In a 12 kV vacuum circuit breaker, a rod lifts each moving contact and insulates it from the earthed mechanism. Design the rod's body. Heights are from the top of the contact spring, breaker open.
- Joins an earthed steel insert (5 to 31 mm, lowest 7 mm bare for a 22 mm socket) to a live 22 mm stud that starts at 54.5 mm.
- The earthed spring below 0 is 37 mm across; a 35 x 5 mm washer lies on it.
- Withstands 42 kV for a minute and 75 kV impulse; surface path 240 mm; air path as near 125 mm as possible.
- Carries 2,400 N of compression, and 40 N m when tightened.
- Rises 11 mm, later 3 more with wear, under a fixed live strap at 111.5 mm and two 13 mm screw heads at 101.5 mm, 41.6 mm off-axis.
- Enters from below through an 80 mm hole.
- 4,500 a year.

The body has to hold 75 kV between steel ends 23.5 mm apart and carry the contact force. Filled epoxy, pressure-gelled round both ends, does both: 75 / 23.5 = 3.2 kV/mm on average.

- The solid core is 36 mm in diameter: 2,400 N / 1,018 mm² = 2.4 MPa.
- Five sheds, 68 mm across, each add about 25 mm of surface path; without them it would stay under 240 mm. They pass the 80 mm hole with 6 mm to spare all round. Closed, the top shed is 6 mm below the screw heads, and 3 mm once the contacts are worn.
- A skirt hangs 24 mm down over the spring. Without it the air path from the screw heads would end at the washer after about 90 mm. With it the path is about 120 mm, still short of 125, so the impulse test must prove it.
- The core ends at 96.5 mm, which leaves 1 mm under the strap, closed and worn.
- The skirt's inside widens downward, so the mould's core draws out.

The model, in build123d:

```python
"""Insulating rod. Five sheds, and a skirt over the earthed insert and spring. Closed, the top shed stays 6 under the foil screws: twice the contacts' wear."""

from functools import cache
from math import acos, asin, cos, degrees, radians, sin, tan
from build123d import *

def polar(centre, radius, angle):
    return (centre[0] + radius * cos(radians(angle)), centre[1] + radius * sin(radians(angle)))


M8 = 8
M10 = 10
M12 = 12
CONICAL_WASHERS = {M8: (8.4, 18, 2), M10: (10.5, 23, 2.5), M12: (13, 29, 3)}  # DIN 6796, pressed flat
SEAT_WASHER = (13, 35, 5)
GAP, WIPE = 11, 4
STEM_END = 272
STEM_THREAD = M12
FOIL_T = 10
CUP_SEAT = 22
CONTACT_SPRING_H = 56
STUD_Z = 168
ROD_TOP = 210
STUD_THREAD_L = 37
ROD_INSERT_FLATS, ROD_HEXAGON_L, SHEDS, SHED_PITCH, FIRST_SHED = 22, 14, 5, 13, 31
STUD_SHOULDER = STEM_END - FOIL_T - CONICAL_WASHERS[STEM_THREAD][2] - STUD_Z
PIVOT = (70, 43)
LEVER_REAR = 70
LEVER_TILT = degrees(asin((GAP + WIPE) / 2 / LEVER_REAR))
CUP_PIN = polar(PIVOT, -LEVER_REAR, LEVER_TILT)
SPRING_SEAT = CUP_PIN[1] + CUP_SEAT
ROD_Z = SPRING_SEAT + CONTACT_SPRING_H
ROD_INSERT_Z = ROD_Z + SEAT_WASHER[2]
CUT = Mode.SUBTRACT


def outline(points):
    """A face through corners (u, v) or rounded corners (u, v, radius)."""
    corners, stops = [Vector(p[0], p[1]) for p in points], []
    for k, corner in enumerate(corners):
        radius = points[k][2] if len(points[k]) > 2 else 0
        back, on = (corners[k - 1] - corner).normalized(), (corners[(k + 1) % len(corners)] - corner).normalized()
        if radius:
            half = acos(back.dot(on)) / 2
            stops.append([corner + back * (radius / tan(half)), corner + (back + on).normalized() * (radius / sin(half) - radius), corner + on * (radius / tan(half))])
        else:
            stops.append([corner])
    edges = []
    for stop, following in zip(stops, stops[1:] + stops[:1]):
        if len(stop) == 3:
            edges.append(Edge.make_three_point_arc(*stop))
        if (following[0] - stop[-1]).length > 1e-6:
            edges.append(Edge.make_line(stop[-1], following[0]))
    face = Face(Wire(edges))
    return face if face.normal_at().Z > 0 else -face


def spin(profile, place=Location(), mode=Mode.ADD):
    """Revolves a half section (r, z) about the z axis of a place."""
    section = profile if isinstance(profile, Face) else outline(profile)
    revolve(place * (Plane.XZ * section), Axis.Z.located(place), mode=mode)


def shaft(d, z0, z1, edge=0.5):
    spin([(0, z0), (d / 2 - edge, z0), (d / 2, z0 + edge), (d / 2, z1 - edge), (d / 2 - edge, z1), (0, z1)])


@cache
def make_rod_stud():
    """Clamps the foil link to the moving stem through a conical washer; the resin keys into its neck and a knurl."""
    r, neck, (low, high) = 11, 8, (9, 17)
    with BuildPart() as part:
        spin([(0, 0), (r, 0, 4), (r, low), (neck, low), (neck, high), (r, high), (r, STUD_SHOULDER), (0, STUD_SHOULDER)])
        shaft(STEM_THREAD, STUD_SHOULDER - 2, STUD_SHOULDER + STUD_THREAD_L, 1.2)
    return part.part


@cache
def rod_insert_blank():
    head, neck, neck_l, length = ROD_INSERT_FLATS / 2 - 0.5, 8.5, 5, 26
    with BuildPart() as part:
        with BuildSketch():
            RegularPolygon(ROD_INSERT_FLATS / 2, 6, major_radius=False)
        extrude(amount=ROD_HEXAGON_L)
        spin([(0, ROD_HEXAGON_L), (neck, ROD_HEXAGON_L), (neck, ROD_HEXAGON_L + neck_l), (head, ROD_HEXAGON_L + neck_l), (head, length, 4), (0, length)])
    return part.part


core, shed, skirt, skirt_t, hem = 18, 34, 22, 5, -24
roof, top, sheds = ROD_INSERT_Z + ROD_HEXAGON_L / 2 - ROD_Z, ROD_TOP - ROD_Z, []
for k in range(SHEDS):
    z = FIRST_SHED + k * SHED_PITCH
    sheds += [(core, z - 3.5, 2), (shed, z - 1.6, 1.4), (shed, z + 1.6, 1.4), (core, z + 3.5, 2)]
with BuildPart() as part:
    spin([(0, roof), (skirt, roof, 3), (skirt + 1, hem, 1.5), (skirt + skirt_t, hem, 1.5), (skirt + skirt_t + 1, roof + 7, 4), (core, roof + 11, 2), *sheds, (core, top, 2), (0, top)])
    add(Pos(0, 0, ROD_INSERT_Z - ROD_Z) * rod_insert_blank(), mode=CUT)
    add(Pos(0, 0, STUD_Z - ROD_Z) * make_rod_stud(), mode=CUT)

result = part.part
```
